Planet gear for the third of four stages in a tracker's reducer. Three run in each unit, so 15,000 a year.

It meshes with a sun of 18 teeth and a ring of 72, module 1, 25° pressure angle, on a radius of 22.5 mm. The sun has a profile shift of +0.2, and the planet and ring must match it with −0.2. The carrier leaves 16.9 mm between its cheeks.

The planet turns on a needle cage, 10 × 13 × 16, with no outer ring. The pin inside the needles is a bought 10 mm m6 dowel, so it is 0.006 to 0.015 over size.

Up to 3.1 kN acts on the pin, at about 45 rpm relative to the carrier, in both directions. It runs in grease.

Sun and ring leave one tooth count: (72 − 18) / 2 = 27. The needles run straight in the bore, so the gear is also a bearing ring and needs a hard surface there as well as on its flanks. That points to 16MnCr5, hobbed, case hardened and ground in the bore. A pressed powder gear would be a poor raceway.

I use nearly all of the room between the cheeks: 16.5 mm wide, with 0.2 mm of play at each side. The 16 mm cage then lies wholly inside. The bore is ground to 13.025 rather than 13, because the m6 pin is over size and would take up the needles' play.

Between bore and tooth roots 5.5 mm of rim remain, so it stays stiff under the load. Chamfers of 0.4 mm at both ends of the bore let the cage in, and the tooth tips are chamfered too.

CAD program (CadQuery, mm):

```python
"""Middle planet."""

import math
import cadquery as cq

PLANET_CAGE = (10, 13, 16)  # K 10 x 13 x 16, C0 9.9 kN
NEEDLE_PLAY = 0.025  # ground into the planet, since its needles run on a bought m6 dowel
PLANET_BORE = PLANET_CAGE[1] + NEEDLE_PLAY
PLANET_FORM = dict(module=1, pressure=25, shift=-0.2)
RING_TEETH, SUN_TEETH = 72, 18
TOOTH_PLAY, BORE_CHAMFER = 0.05, 0.4  # the play comes off each gear's tooth


def polar(r, degrees):
    return r * math.cos(math.radians(degrees)), r * math.sin(math.radians(degrees))


def half_tooth(r, module, teeth, shift=0, play=0, pressure=20, **_):
    """Half the angle that an involute tooth takes at radius r, in degrees."""
    across = math.radians(pressure)
    normal, pitch = math.tan(across), module * teeth / 2
    here = math.acos(min(1, pitch * math.cos(across) / r))
    return math.degrees((math.pi / 2 + 2 * shift * normal) / teeth - play / 2 / pitch + normal - across - math.tan(here) + here)


def gear_radii(module, teeth, shift=0, tip=None, pressure=20):
    """Root, start of the involute, and tip."""
    pitch = module * teeth / 2
    root = pitch + module * (shift - 1.25)
    return root, max(root, pitch * math.cos(math.radians(pressure))), tip or pitch + module * (shift + 1)


def gear_outline(gear, play):
    """A spur gear with a tooth on +x."""
    root, low, tip = gear_radii(**gear)
    radii = (low, (2 * low + tip) / 3, tip)
    a_low, a_mid, a_tip = [half_tooth(r, play=play, **gear) for r in radii]
    step = 360 / gear["teeth"]
    sketch = cq.Workplane("XY").moveTo(*polar(root, -a_low))
    for k in range(gear["teeth"]):
        at = k * step
        if low > root:
            sketch = sketch.lineTo(*polar(low, at - a_low))
        sketch = (
            sketch
            .threePointArc(polar(radii[1], at - a_mid), polar(tip, at - a_tip))
            .threePointArc(polar(tip, at), polar(tip, at + a_tip))
            .threePointArc(polar(radii[1], at + a_mid), polar(low, at + a_low))
        )
        if low > root:
            sketch = sketch.lineTo(*polar(root, at + a_low))
        sketch = sketch.threePointArc(polar(root, at + step / 2), polar(root, at + step - a_low))
    return sketch.close()


def gear_blank(gear, length):
    """The outside from z = 0 up, with chamfered tips."""
    tip = gear_radii(**gear)[2]
    return [(tip - 0.5, 0), (tip, 0.5), (tip, length - 0.5), (tip - 0.5, length)]


gear = dict(PLANET_FORM, teeth=(RING_TEETH - SUN_TEETH) // 2)
length = 16.5

r = PLANET_BORE / 2
inside = [(r + BORE_CHAMFER, length), (r, length - BORE_CHAMFER), (r, BORE_CHAMFER), (r + BORE_CHAMFER, 0)]
blank = (
    cq.Workplane("XZ")
    .polyline(gear_blank(gear, length) + inside)
    .close()
    .revolve(360, (0, 0, 0), (0, 1, 0))
)

result = (
    gear_outline(dict(gear, tip=gear_radii(**gear)[2] + 0.05), TOOTH_PLAY)
    .extrude(length)
    .intersect(blank, clean=True)
)
```
